The robot's head is a hollow shell in two halves, and this is the rear one. Datum: the tilt axis, with y rearward and z up.

- The front half meets it at y = 0. There the outline is about 250 mm wide and runs from z = 4 to 104, with 37 mm rounded edges.
- Two 2.9 × 13 mm tapping screws, driven from behind, enter the front half's bosses at x = ±78, z = 54.
- The neck is 80 mm across and ends in a dome centred on the tilt axis. The head nods 60 degrees each way over it.
- Inside, a camera lead needs free room back to y = 24.
- It is white, seen from behind by guests, and taken off to reach the camera's lead.
- 50 a year.

Guests see this piece, yet 50 a year will not pay for a mould. It is printed in white nylon powder, with a 2.5 mm wall all round.

The shell carries on the front half's outline and bows back to y = 48, well behind the camera's lead. For the nod, the underside is cut away as half an ellipse, 112 mm wide and reaching y = 44. That leaves 16 mm at each side of the neck. The rear edge starts at z = 26, beside the dome, and stands 10 to 11 mm off it when the head is level. The cut goes up to z = 41, so the rear edge also passes the neck when the head tips back, but at 60 degrees only 3 mm is left.

The upright cut meets the curved skin behind the neck at 27 degrees. Left plain, the wall would run out to a knife edge within reach of fingers, so that edge is rounded to a 0.5 mm radius, all the way round to the joint.

Each screw runs in an 11 mm boss joined to the rear wall. A 7.4 mm well lets the head and driver in from behind. It ends 3 mm before the joint, so a short screw clamps a short, stiff land and 10 mm of it enters the front half.

The part in CadQuery (millimetres):

```python
"""Head back."""

import math
import cadquery as cq

SIDES = (1, -1)
HEAD, HEAD_Z, HEAD_EDGE, HEAD_END_R, HEAD_WALL, HEAD_HOLE, HEAD_SCREW_X = (250, 108, 100), 4, 37, 50, 2.5, (112, 96), 78
HEAD_Y, HEAD_HOLE_Y = -6, -4  # from the neck's axis
HEAD_HOLE_EDGE = 0.5  # radius where the opening's upright cut meets the skin, at 27 degrees behind the neck


def sin(angle):
    return math.sin(math.radians(angle))


def cos(angle):
    return math.cos(math.radians(angle))


def head_body(inset=0):
    """Drawn about the tilt axis: bowed in front and behind, round at its ends."""
    wide, deep, high = HEAD
    centre, sag = wide / 2 - HEAD_END_R, deep / 2 - HEAD_END_R
    turn = 2 * math.degrees(math.atan(sag / centre))
    x, y = centre + (HEAD_END_R - inset) * sin(turn), (HEAD_END_R - inset) * cos(turn)
    return (
        cq.Workplane("XY", origin=(0, HEAD_Y, HEAD_Z + inset))
        .moveTo(-x, y)
        .threePointArc((0, deep / 2 - inset), (x, y))
        .threePointArc((wide / 2 - inset, 0), (x, -y))
        .threePointArc((0, -(deep / 2 - inset)), (-x, -y))
        .threePointArc((-(wide / 2 - inset), 0), (-x, y))
        .close()
        .extrude(high - 2 * inset)
        .edges("%CIRCLE")
        .fillet(HEAD_EDGE - inset)
    )


def screw_cylinders(d, y0, y1):
    """Cylinders on the axes of the two screws, between two limits along Y."""
    return (
        cq.Workplane("XZ", origin=(0, y0, HEAD_Z + HEAD[2] / 2))
        .pushPoints([(s * HEAD_SCREW_X, 0) for s in SIDES])
        .circle(d / 2)
        .extrude(y0 - y1)
    )


def head_half():
    """The back of the hollow head."""
    half = cq.Workplane("XY").box(400, 99.95, 210, centered=False).translate((-200, 0.05, -10))
    opening = (
        cq.Workplane("XY", origin=(0, HEAD_HOLE_Y, -10))
        .ellipse(HEAD_HOLE[0] / 2, HEAD_HOLE[1] / 2)
        .extrude(HEAD_Z + HEAD_EDGE + 10)
    )
    bosses = screw_cylinders(11, 0, 80).intersect(head_body(1))
    return head_body().cut(head_body(HEAD_WALL)).intersect(half).cut(opening).union(bosses)


part = (
    head_half()
    .faces()
    .filter(lambda f: f.geomType() == "EXTRUSION")
    .edges(cq.selectors.NearestToPointSelector((0, HEAD_HOLE_Y + HEAD_HOLE[1] / 2, 0)))
    .fillet(HEAD_HOLE_EDGE)  # the outer edge; the fillet runs on to the joint
)
part = part.cut(screw_cylinders(3.2, -1, 3)).cut(screw_cylinders(7.4, 3, 80))

result = part
```
